- A 14 kg battery slides by hand into a tunnel in a mobile robot and mates with a plug at the far end. Two of these parts, 94 mm either side of the middle, end its travel so that the plug takes no thrust.
- They also keep the battery's nose from lifting.
- Datum: the chassis plate's top is z = 0; the battery's front face, when home, is y = 0.
- The battery is 204 mm wide and lies from z = 6 to 82.
- A cable shelf rests on both parts at z = 98, each with an M5 screw at y = 5.
- Load: a push of 300 N, which one part may have to take alone.
- 600 a year, indoors.

Thrust, hold-down and shelf support all lie in one plane, so one upright plate can do all three. It is laser-cut from 10 mm S355, thick enough for an M5 thread in its edge.

The front edge at y = 0 meets the battery. Above it a lip reaches 14 mm over the nose with 0.5 mm of play, and its underside rises 3 mm toward the mouth to lead the battery in. The top is the shelf's seat, tapped 8 mm deep.

The foot is 50 mm long and the back slopes up from it. With the whole 300 N at the battery's top edge, the foot sees 300 × 82 / 4,167 mm³ = 6 MPa. A 30 mm tab places it in the chassis plate for welding.

The part in CadQuery (millimetres):

```python
"""Battery stop. Takes the battery's thrust off its plug, holds its nose down and carries the cable shelf.

Drawn flat: x is the brief's y, toward the tunnel's mouth, and y is the brief's z plus 170. The thickness runs along z."""

import cadquery as cq

BAY_Z = 170
TAB = 30
BATTERY_H = 76
SLIDE_T = 6
STOP_X, STOP_T, STOP_L, STOP_LIP, STOP_TAP = 94, 10, 50, 14, 8
SHELF_Z = 270
SHELF_FRONT = [(s * STOP_X, 5) for s in (1, -1)]
TRAY_T = 2


def rod(d, length):
    return cq.Workplane("XZ", origin=(SHELF_FRONT[0][1], top, STOP_T / 2)).circle(d / 2).extrude(length)


BATTERY_TOP = BAY_Z + SLIDE_T + BATTERY_H

top, lip = SHELF_Z - TRAY_T, BATTERY_TOP + 0.5

plate = (
    cq.Workplane("XY")
    .polyline([
        (-STOP_L, BAY_Z),
        (0, BAY_Z),
        (0, lip),
        (STOP_LIP / 2, lip),
        (STOP_LIP, lip + 3),
        (STOP_LIP, top),
        (-20, top),
    ])
    .close()
    .extrude(STOP_T)
)
plate = plate.edges("|Z").edges(">Y").edges("<X").fillet(6)
plate = plate.edges("|Z").edges(">Y").edges(">X").fillet(2)

tab = cq.Workplane("XY").center(-STOP_L / 2, BAY_Z - 2.5).rect(TAB, 5).extrude(STOP_T)

result = (
    plate.union(tab)
    .cut(rod(5, STOP_TAP))
    .cut(rod(4.2, STOP_TAP + 2.4))
)
```
